- Pressure tube and frame of an air cylinder, bore 25, stroke 40. Datum: centre of the rear face; ports toward -y.
- Caps close both ends, 54 apart. Each has a 25.94 spigot, 2.7 long, with a 23 x 1.5 O-ring at its root.
- M6 screws reach 9.5 in: at the rear at all corners of a 26 square, at the front at (-13, 13) and (13, -13).
- 6 mm guide rods enter the other front corners, up to 42.1 deep.
- A 3 mm dowel stands 3 out of each end, at (6, -16.5) rear and (-6, -16.5) front.
- The piston enters from the front. Its seal is 25.7 across, and its middle stops 4.6 from the front face at worst.
- Magnetic switches on three sides: slot mouth 5.2, inside 6.5 x 3.8.
- 10 bar, proof 15; unoiled air.
- Room 46 x 46. 5,000 a year.

Slots, rib and corner holes run the full length, so a hollow 6063 extrusion gives them all before any cutting. The section is 40 square with a 1.5 rib.

The bore is honed and anodised for the seal. Each end has a 26 seat, 2.6 deep, which the 25.7 seal passes untouched. A 20 degree cone then closes the seal down to 25. The cone ends 4.0 from the face, clear of the seal's middle at 4.6.

The slot floors lie 15.2 from the axis, leaving 2.7 of wall at the bore. The guide channels are 7 wide and 43.5 deep, 1.4 beyond the rods' deepest point, and at full width end 1 short of the rear screws. They leave the thinnest wall, 1.9 at the front seat: 1.5 × 13 / 1.9 = 10 MPa at proof pressure.

The dowels sit behind the rib, which raises the metal outside them from 2 to 3.5.

The part in CadQuery (millimetres):

```python
"""Barrel. The rear face is z = 0."""

from math import radians, tan
import cadquery as cq

BORE = 25
BARREL_LENGTH = 54
SCREW_SQUARE = 26  # UNITOP compact cylinder pattern for bore 25
CORNER = SCREW_SQUARE / 2
EDGE = 0.3  # broken edges and lead-ins
PITCH = {4: 0.7, 5: 0.8, 6: 1.0}
DRILL_POINT = 140
BARREL_SIDE = 40
CORNER_RADIUS = 7
RIB_HEIGHT = 1.5
RIB_WIDTH, RIB_SLOPE = 14, 30
RIB_CREST_RADIUS, RIB_FOOT_RADIUS = 2, 4.5
SLOT_MOUTH = 5.2  # T-slot for size 8 cylinder switches
SLOT_WIDTH, SLOT_HEIGHT = 6.5, 3.8  # the room behind its lips
SLOT_RADIUS = 1.7  # round enough for an end mill in the caps, whose slots continue these
SLOT_FLOOR = 15.2  # from the axis
LIP_RADIUS = 0.4
MOUTH_D, MOUTH_DEPTH = 26, 2.6  # H8 seat for a cap; the piston seal, 25.7 as fitted, passes it untouched
MOUTH_LEAD, LEAD_ANGLE = 0.6, 30  # lets the cap's O-ring in
CONE_ANGLE = 20  # from the seat to the bore: closes the piston seal, and ends 0.7 short of its middle when metal meets
CONE_END = MOUTH_DEPTH + (MOUTH_D - BORE) / 2 / tan(radians(CONE_ANGLE))
TIE_THREAD = 6
TIE_DEPTH, TIE_DRILLED = 13, 15
TIE_SINK = 0.8  # clears the screw's plain shank
CORNER_HOLE = 4  # as extruded
CHANNEL_D = 7  # room for a guide rod
CHANNEL_DEPTH = 43.5
DOWEL_D = 3
DOWEL_X, DOWEL_Y = 6, -16.5
DOWEL_PRESSED = 5  # its depth in the barrel's H7 hole
DOWEL_DRILL, DOWEL_DRILL_PAST = 2.8, 0.8  # ahead of the reamer
GUIDE_CORNERS = [(CORNER, CORNER), (-CORNER, -CORNER)]
SCREW_CORNERS = [(-CORNER, CORNER), (CORNER, -CORNER)]
ALL_CORNERS = GUIDE_CORNERS + SCREW_CORNERS
CAP_DOWEL = (DOWEL_X, DOWEL_Y)
FRONT_DOWEL = (-DOWEL_X, DOWEL_Y)


def core_d(thread):
    return thread - PITCH[thread]


def point_length(d):
    return d / 2 / tan(radians(DRILL_POINT / 2))


def half_section(*points):
    """A turned shape's half section from (radius, z) corners."""
    return cq.Workplane("XZ").polyline(points).close()


def drilled(d, depth):
    """Half section of a drilled hole that runs down from z = 0."""
    return [(d / 2, -depth), (0, -depth - point_length(d)), (0, 0)]


def blind_hole(d, depth):
    """A blind hole with a broken edge that runs down from z = 0."""
    return half_section((d / 2 + EDGE, 0), (d / 2, -EDGE), *drilled(d, depth)).revolve()


def tapped_hole(thread, tapped, depth, sink):
    """A countersunk blind thread that runs down from z = 0."""
    r, core = thread / 2, core_d(thread)
    return half_section(
        (r + sink, 0), (r, -sink), (r, -tapped), (core / 2, -tapped), *drilled(core, depth)
    ).revolve()


def dowel_hole(d, depth):
    """A countersunk, reamed blind hole that runs down from z = 0."""
    r = d / 2
    return half_section(
        (r + EDGE, 0),
        (r, -EDGE),
        (r, -depth),
        (DOWEL_DRILL / 2, -depth),
        *drilled(DOWEL_DRILL, depth + DOWEL_DRILL_PAST),
    ).revolve()


def plain_profile(side, length):
    """A rounded square with the port rib."""
    half, crest, foot = side / 2, RIB_WIDTH / 2, RIB_WIDTH / 2 + RIB_HEIGHT / tan(radians(RIB_SLOPE))
    rib = (
        cq.Workplane()
        .polyline([(-foot, -half), (-crest, -half - RIB_HEIGHT), (crest, -half - RIB_HEIGHT), (foot, -half)])
        .close()
        .extrude(length)
    )
    return (
        cq.Workplane()
        .box(side, side, length, centered=(True, True, False))
        .edges("|Z")
        .fillet(CORNER_RADIUS)
        .union(rib)
        .edges("|Z")
        .edges("<Y")
        .fillet(RIB_CREST_RADIUS)
        .edges("|Z")
        .filter(lambda e: abs(abs(e.Center().x) - foot) < 0.01)
        .fillet(RIB_FOOT_RADIUS)
    )


def profile(side, length):
    """The barrel's section: switch slots in the three faces without the rib."""
    lips = (
        cq.Workplane()
        .box(SLOT_HEIGHT, SLOT_MOUTH, length, centered=(True, True, False))
        .translate((side / 2, 0, 0))
    )
    slot = (
        cq.Workplane()
        .box(SLOT_HEIGHT, SLOT_WIDTH, length, centered=(True, True, False))
        .edges("|Z")
        .fillet(SLOT_RADIUS)
        .translate((SLOT_FLOOR + SLOT_HEIGHT / 2, 0, 0))
        .union(lips)
    )
    body = plain_profile(side, length)
    for angle in (0, 90, 180):
        body = body.cut(slot.rotate((0, 0, 0), (0, 0, 1), angle))
    return (
        body.edges("|Z")
        .filter(lambda e: abs(min(abs(e.Center().x), abs(e.Center().y)) - SLOT_MOUTH / 2) < 0.01)
        .fillet(LIP_RADIUS)
    )


def cut_at(body, tool, points, z=0):
    for x, y in points:
        body = body.cut(tool.translate((x, y, z)))
    return body


def from_rear(hole):
    """The hole turned over, to run up from z = 0."""
    return hole.rotate((0, 0, 0), (1, 0, 0), 180)


mouth = [
    (0, 0),
    (MOUTH_D / 2 + MOUTH_LEAD * tan(radians(LEAD_ANGLE)), 0),
    (MOUTH_D / 2, MOUTH_LEAD),
    (MOUTH_D / 2, MOUTH_DEPTH),
    (BORE / 2, CONE_END),
]
tie_hole = tapped_hole(TIE_THREAD, TIE_DEPTH, TIE_DRILLED, TIE_SINK)
dowel_seat = dowel_hole(DOWEL_D, DOWEL_PRESSED)
corner_hole = cq.Workplane().circle(CORNER_HOLE / 2).extrude(BARREL_LENGTH)

barrel = profile(BARREL_SIDE, BARREL_LENGTH)
barrel = barrel.cut(half_section(*mouth, *[(r, BARREL_LENGTH - z) for r, z in reversed(mouth)]).revolve())
barrel = cut_at(barrel, corner_hole, ALL_CORNERS)
barrel = cut_at(barrel, from_rear(tie_hole), ALL_CORNERS)
barrel = cut_at(barrel, from_rear(dowel_seat), [CAP_DOWEL])
barrel = cut_at(barrel, dowel_seat, [FRONT_DOWEL], BARREL_LENGTH)
barrel = cut_at(barrel, tie_hole, SCREW_CORNERS, BARREL_LENGTH)
barrel = cut_at(barrel, blind_hole(CHANNEL_D, CHANNEL_DEPTH), GUIDE_CORNERS, BARREL_LENGTH)

result = barrel
```
